A pair of links carries the thrust of a circuit breaker's toggle from its knee to the contact rotors, and must also force the toggle to fold at a trip while someone holds the handle at ON; 400,000 links are needed a year. Each runs on a 3.0 mm knee journal, with 1.4 mm between shoulder and head, and on a 3 mm rotor pin 26.3 mm away, and carries up to an estimated 140 N in push or pull. A fixed 5 mm tube crosses above it: at ON the tube's axis lies 2.5 mm along the link from the knee and 6.0 mm off its centre line, and must not be touched, but once the trip has drawn the link along until the tube is 6.1 mm from the knee, the link must hold it at least 6.5 mm off, with the springs' pull then past the toggle's upper pivot.

A straight link would transmit the thrust but not fold the toggle far enough: with an edge 2.8 mm from its centre line, it would hold the tube's axis only 2.8 + 2.5 = 5.3 mm off, where 6.5 mm is needed. So one edge carries a ramp.

The ramp starts 3 mm from the knee and climbs at 20°. When the tube is 6.1 mm along, its axis is 6.6 mm off the centre line. At ON the tube is still beside the straight edge, with 6.0 − 2.8 − 2.5 = 0.7 mm of air. The ramp's rounded top stands 2.7 mm proud of that edge.

The link is stamped from 1.2 mm DC01, which leaves 0.2 mm of side play on the knee journal. The ends are 5.6 mm wide round 3.12 mm holes, so the weakest section is (5.6 − 3.12) × 1.2 = 3.0 mm² and sees 140/3.0 = 47 MPa. The 1.24 mm of steel beside each hole is just over the sheet's thickness, enough for piercing.

CAD program (CadQuery, mm):

```python
"""Lower link. At a trip its ramp runs onto the fixed tube and kicks the knee out, even if the handle is held at ON.

Drawn upside down: the knee is at the origin, the rotor pin along +X, and the tube on the -Y side.
"""

from math import cos, radians, sin
import cadquery as cq


def polar(r, angle):
    return cq.Vector(r * cos(radians(angle)), r * sin(radians(angle)))


ROD_D = 3
LOWER_LINK = 26.3
LOWER_EYE = 5.6
KICK_SPAN, KICK_LONG, KICK_ANGLE = (3, 15), 8.5, 20  # ramp on the lower links, from the knee
LOWER_T = 1.2

foot, heel = [cq.Vector(x, -LOWER_EYE / 2) for x in KICK_SPAN]
tip = foot + polar(KICK_LONG, -KICK_ANGLE)

# The ramp, with its root reaching up to the link's centreline
kick = (
    cq.Workplane("XY")
    .polyline([(foot.x, 0), (foot.x, foot.y), (tip.x, tip.y), (heel.x, heel.y), (heel.x, 0)])
    .close()
    .extrude(LOWER_T / 2, both=True)
    .edges("|Z")
    .edges("<Y")
    .fillet(2)
)

result = (
    cq.Workplane("XY")
    .center(LOWER_LINK / 2, 0)
    .slot2D(LOWER_LINK + LOWER_EYE, LOWER_EYE)
    .extrude(LOWER_T / 2, both=True)
    .union(kick)
    .edges("|Z")
    .edges(
        cq.selectors.BoxSelector(
            (foot.x - 0.1, foot.y - 0.1, -LOWER_T),
            (heel.x + 0.1, heel.y + 0.1, LOWER_T),
        )
    )
    .fillet(3)
    .faces(">Z")
    .workplane(origin=(0, 0, 0))
    .pushPoints([(0, 0), (LOWER_LINK, 0)])
    .hole(ROD_D + 2 * 0.06)
)
```
